Fuses lie under a 290 × 225 mm opening in the top of a sheet-metal cover. Design the lid, 25 a year.

Datum: the opening's centre, on the cover's top face.

- Two M6 standoffs at x ±91, y −37 stand on ears of the cover that reach into the opening, and end 9 mm above the face. The lid is screwed onto them, with a bonded seal under each screw's head.
- A soft sponge strip, 12 mm wide and 13 mm high when free, is glued round the opening. Its outside measures 318 × 253 mm. It seals when squeezed by about 30%.
- Neighbours leave room from x −204 to 185 and from y −184 to 206.
- Rain and hose water must not strike the sponge directly, and water must not stand behind the lid's edge.
- No cargo rests on it. It is taken off by hand, with a coin.

The standoffs set the height: a flat underside at 9 mm squeezes the 13 mm sponge by 4 mm, or 31%. What remains is to keep the lid flat between only two screws, and to shield the strip.

A rim folded down on all four sides does both. It stiffens the plate, so 2 mm 5052 sheet is enough, and it hides the sponge from a jet, once its corners are welded shut. The rim stops 0.5 mm above the cover, so it never takes the load off the seal, and water drains out beneath.

Outside, the lid is 336 × 270 mm. Inside the rim that leaves 7 mm at the ends of the strip and 6.5 mm at its sides, room for it to bulge.

The blank is laser-cut with two 6.6 mm holes for the screws. Where two folds meet, the corners are relieved, so all four sides can be bent on a press brake.

Left open, these reliefs make a hole at each corner, over the ends of the rim, about 2 mm high and 4 mm wide. Through it a jet can strike the sponge, 15 mm behind. So the four corners are TIG-welded shut after bending, down to the rim's lower edge, and dressed flush, before the lid is painted. The model shows the lid as it is bent, without these welds.

The model, in build123d:

```python
"""Hatch."""

import math
from functools import cache
from build123d import *

def tan(degrees):
    return math.tan(math.radians(degrees))


SIDES = (-1, 1)
CLEAR = {3: 3.4, 4: 4.5, 5: 5.5, 6: 6.6, 8: 9, 10: 11, 12: 13.5, 16: 16.5}
SEAM = 0.05
HATCH_L = 336
HATCH_W = 270
HATCH_T = 2
HATCH_RISE = 9
HATCH_SCREW_X = 91
HATCH_SCREW_Y = -37
UP = (0, 0, 1)


def edges_of(loop):
    return list(zip(loop, loop[1:] + loop[:1]))


def inset(loop, normal, amounts):
    """Each edge of an anticlockwise outline, moved inward by its own amount: (start, end)."""
    ways = [(b - a).normalized() for a, b in edges_of(loop)]

    def corner(point, own, other):
        moved, across = point + normal.cross(ways[own]) * amounts[own], normal.cross(ways[other])
        skew = ways[own].dot(across)
        return moved if abs(skew) < 1e-6 else moved + ways[own] * ((amounts[other] - (moved - point).dot(across)) / skew)

    return [(corner(a, k, k - 1), corner(b, k, (k + 1) % len(loop))) for k, (a, b) in enumerate(edges_of(loop))]


def folded(t, outward, *facets, beside=(), radius=None):
    """Sheet metal from the corners of its outer facets. The first is the base; each other is a flange, bent along
    its first edge. Other edges that meet, or meet a facet beside the piece, are cut back to a welding seam.
    Bends that meet in a corner stop one thickness short of it, as a relief."""
    r = radius or t
    loops = [[Vector(p) for p in facet] for facet in (*facets, *beside)]
    name = lambda a, b: tuple(round(v, 3) for v in (*a, *b))
    normal = lambda loop: sum((a.cross(b) for a, b in edges_of(loop)), Vector()).normalized()
    bends = [loop[:2] for loop in loops[1 : len(facets)]]
    bent = {name(*ends) for a, b in bends for ends in ((a, b), (b, a))}
    owner, trimmed = {}, {}
    for k, loop in enumerate(loops):
        if any(name(*e) in owner for e in edges_of(loop)) or k == 0 and normal(loop).dot(Vector(outward)) < 0:
            loop.reverse()
        owner |= {name(*e): normal(loop) for e in edges_of(loop)}

    def setback(a, b):
        if name(b, a) not in owner:
            return 0
        n, m = owner[name(a, b)], owner[name(b, a)]
        half, outside = tan(n.get_angle(m) / 2), n.cross(m).dot(b - a) > 0
        return (r + t * outside) * half if name(a, b) in bent else t * outside * half + SEAM

    for loop in loops[: len(facets)]:
        rim = inset(loop, normal(loop), [setback(*e) for e in edges_of(loop)])
        trimmed |= {name(*e): ends for e, ends in zip(edges_of(loop), rim)}
        corners = [p for p, q in edges_of([p for ends in rim for p in ends]) if (q - p).length > 1e-4]
        extrude(Face(Wire.make_polygon(corners)), t, dir=-normal(loop))
    for a, b in bends:
        n, m, way = owner[name(a, b)], owner[name(b, a)], (b - a).normalized()
        (p, q), (u, v) = trimmed[name(a, b)], trimmed[name(b, a)]
        p, q = p + way * max((v - p).dot(way), 0), q + way * min((u - q).dot(way), 0)
        relief = lambda corner: t * (sum((corner - end).length < 1e-3 for ends in bends for end in ends) > 1)
        p, q = p + way * relief(a), q - way * relief(b)
        centre = p - n * (r + t) if n.cross(m).dot(way) > 0 else p + n * r
        revolve(Face(Wire.make_polygon([p, q, q - n * t, p - n * t])), Axis(centre, n.cross(m)), n.get_angle(m))


def rim_of(a, b, z):
    """A plain upright flange from the edge a-b to the height z."""
    return [a, b, (b[0], b[1], z), (a[0], a[1], z)]


def drilled(places, diameter, depth=None):
    with Locations(*places):
        Hole(diameter / 2, depth)


def pan(t, outward, corners, rim_z):
    """A flat sheet with a flange along each edge."""
    folded(t, outward, corners, *[rim_of(a, b, rim_z) for a, b in edges_of(corners)])


def corners_of(length, width, z=0):
    return [(-length / 2, -width / 2, z), (length / 2, -width / 2, z), (length / 2, width / 2, z), (-length / 2, width / 2, z)]


@cache
def make_hatch():
    with BuildPart() as hatch:
        # Its corners are welded shut after bending, and dressed flush; the welds aren't drawn
        pan(HATCH_T, UP, corners_of(HATCH_L, HATCH_W, HATCH_RISE + HATCH_T), 0.5)
        drilled([(i * HATCH_SCREW_X, HATCH_SCREW_Y) for i in SIDES], CLEAR[6])
    return hatch.part


result = make_hatch()
```
